Before each punching job, a pin rises into the lower turret of a punch press and fixes its angle, because the chain that turns the turret has slack. Measured down from the turret's underside, the hardened bushes that it enters are flush at 0, with a 24 mm mouth that narrows upward by 1 in 5 of diameter over 25 mm; a fixed housing guides the pin in a 30 mm bore from 5 to 95 and leaves 32 mm below that; and the air cylinder's rod, with an M10 thread 16 mm deep, ends at 276 when the pin is seated. The cylinder pushes with 1080 N and withdraws the pin by 23 mm, and the turret's drive can press sideways with 540 N m × 3 / 0.29 m = 5.6 kN. One pin per machine makes 60 a year.

A plain pin would need play to enter its bush, and that play would become an error between punch and die. This one ends in a 1:5 taper that seats without play. Its 20 mm tip enters a 24 mm mouth, so it still finds the bush when the turret is 2 mm off.

The taper also stays in. A side force of 5.6 kN pushes the pin back with 5.6 × 0.1 = 0.56 kN, about half of what the cylinder gives.

The body is 29.97 mm, for 0.03 mm of play in the housing, and 275 mm long. It ends 1 mm short of the turret, so that the taper seats first. Withdrawn by 23 mm, the tip is 3 mm clear of the turret. At the root of the taper, 24.2 mm thick, bending reaches about 5600 × 11 / 1390 = 44 N/mm².

I turn it from 16MnCr5, case-harden it against wear and grind it. An M10 stud screws it into the rod.

CAD program (FreeCAD, mm):

```python
"""Lower shot pin. z points up from its shoulder on the rod's end; the turret's underside is at z = 276 when the pin is seated."""

import FreeCAD as App
import Part
from FreeCAD import Vector

PASS_Z = 935
SEAT_Z, DECK_T = 560, 60  # top and thickness of the frame plate that carries the lower turret
LOWER_T = 80
DIE_STAND = 68
LOWER_Z1 = PASS_Z - DIE_STAND
LOWER_Z0 = LOWER_Z1 - LOWER_T
SHOT_D = 30
SHOT_TIP = 20
SHOT_NOSE = 21
TAPER = 1 / 5
AIR_SEATED = 23


def spun(points):
    """A half section of (diameter, z), revolved about z."""
    corners = [Vector(d / 2, 0, z) for d, z in points]
    section = Part.Face(Part.makePolygon(corners + corners[:1]))
    return section.revolve(Vector(0, 0, 0), Vector(0, 0, 1), 360)


reach = LOWER_Z0 - SEAT_Z + DECK_T

face = reach - AIR_SEATED + 12
lead = 1
body_d = SHOT_D - 0.03
nose_z = face - 1

result = spun([
    (0, -14),
    (10 - 2 * lead, -14),
    (10, -14 + lead),
    (10, -3),
    (7.8, -3),
    (7.8, 0),
    (body_d, 0),
    (body_d, nose_z - lead),
    (body_d - 2 * lead, nose_z),
    (SHOT_TIP + TAPER * SHOT_NOSE, nose_z),
    (SHOT_TIP, nose_z + SHOT_NOSE),
    (0, nose_z + SHOT_NOSE),
])
Part.show(result)
```
